Three planet pins stand out of a rotating carrier, and their free ends need support. Design the part that does this and also stops a loose pin from walking out. Datum: the carrier's end face and axis. The pins are 10 mm in diameter, 24 mm off the axis at 120 degrees, and project 3.5 mm. The carrier is 70 mm across and has M5 threads 28 mm off the axis, midway between the pins. The planets' 24 mm thrust washers rub on your inner face. A gear turns at another speed 8 mm from the carrier's face; its 24 mm hub comes to within 4 mm of that face, and from the hub a sun pinion, 20 mm across its teeth, runs on along the axis into the carrier. At peak torque each pin pushes sideways with up to 900 N on this end, in either direction. Everything runs in grease. The carrier and this part are made separately and must always go together. Yearly need: 400.

A flat disc does it, 70 mm across and 5 mm thick, laser-cut from C45 plate with the pin holes bored on a mill. It leaves 3 mm to the gear. The 28 mm centre bore clears the hub by 2 mm all round.

The pin holes are blind, 3.8 mm deep. The 1.2 mm floor shuts each pin in with 0.3 mm of end play, so no clips are needed. They are bored to 10.03 mm and held to a position of 0.015 mm; with the carrier's holes held as closely, the plate always slides on. About 2.2 mm of each pin bears on a full wall, so 900 / (10 × 2.2) gives 41 MPa, which plain C45 carries.

Screw heads must not stand out toward the gear, so the three M5 holes are countersunk.

CAD program (CadQuery, mm):

```python
"""Carrier plate. z = 0 is its outer face, toward the gear; the carrier's end face lies on z = 5."""

import math
import cadquery as cq


def polar(radius, angle, centre=(0, 0)):
    return centre[0] + radius * math.cos(math.radians(angle)), centre[1] + radius * math.sin(math.radians(angle))


def bolt_circle(diameter, count, first=0):
    return [polar(diameter / 2, first + 360 * k / count) for k in range(count)]


LEAD = 0.5
CLEAR = {3: 3.4, 4: 4.5, 5: 5.5, 6: 6.6}
MODULE = 1
SUN_TEETH = 18
PLANET_TEETH = 30
PLANETS = 3
PLANET_CIRCLE = MODULE * (SUN_TEETH + PLANET_TEETH)
PLANET_AT = bolt_circle(PLANET_CIRCLE, PLANETS)
CARRIER_D = 70
PLANET_PIN = (10, 32)
PLANET_PIN_SUNK = 1.5
PLATE_T = 5
PLATE_BORE = 28
COUNTERSINK_D = 11.2
PLATE_PIN_HOLE = PLANET_PIN[0] + 0.03
PLANET_PIN_END_PLAY = 0.3
PLATE_PIN_DEPTH = PLATE_T - PLANET_PIN_SUNK + PLANET_PIN_END_PLAY  # the plate's holes are blind, so no pin can walk out into the driven gear
POSTS = bolt_circle(56, PLANETS, 180 / PLANETS)

plate = (
    cq.Workplane("XY")
    .circle(CARRIER_D / 2)
    .circle(PLATE_BORE / 2)
    .extrude(PLATE_T)
    .faces(">Z")
    .workplane(origin=(0, 0, 0))
    .pushPoints(PLANET_AT)
    .hole(PLATE_PIN_HOLE, PLATE_PIN_DEPTH)
)

# lead-in on the pin holes, the smallest circles in the end face
plate = plate.faces(">Z").edges(cq.selectors.RadiusNthSelector(0)).chamfer(LEAD)

# seen from underneath, y is reversed
plate = (
    plate.faces("<Z")
    .workplane(origin=(0, 0, 0))
    .pushPoints([(x, -y) for x, y in POSTS])
    .cskHole(CLEAR[5], COUNTERSINK_D, 90)
)

result = plate
```
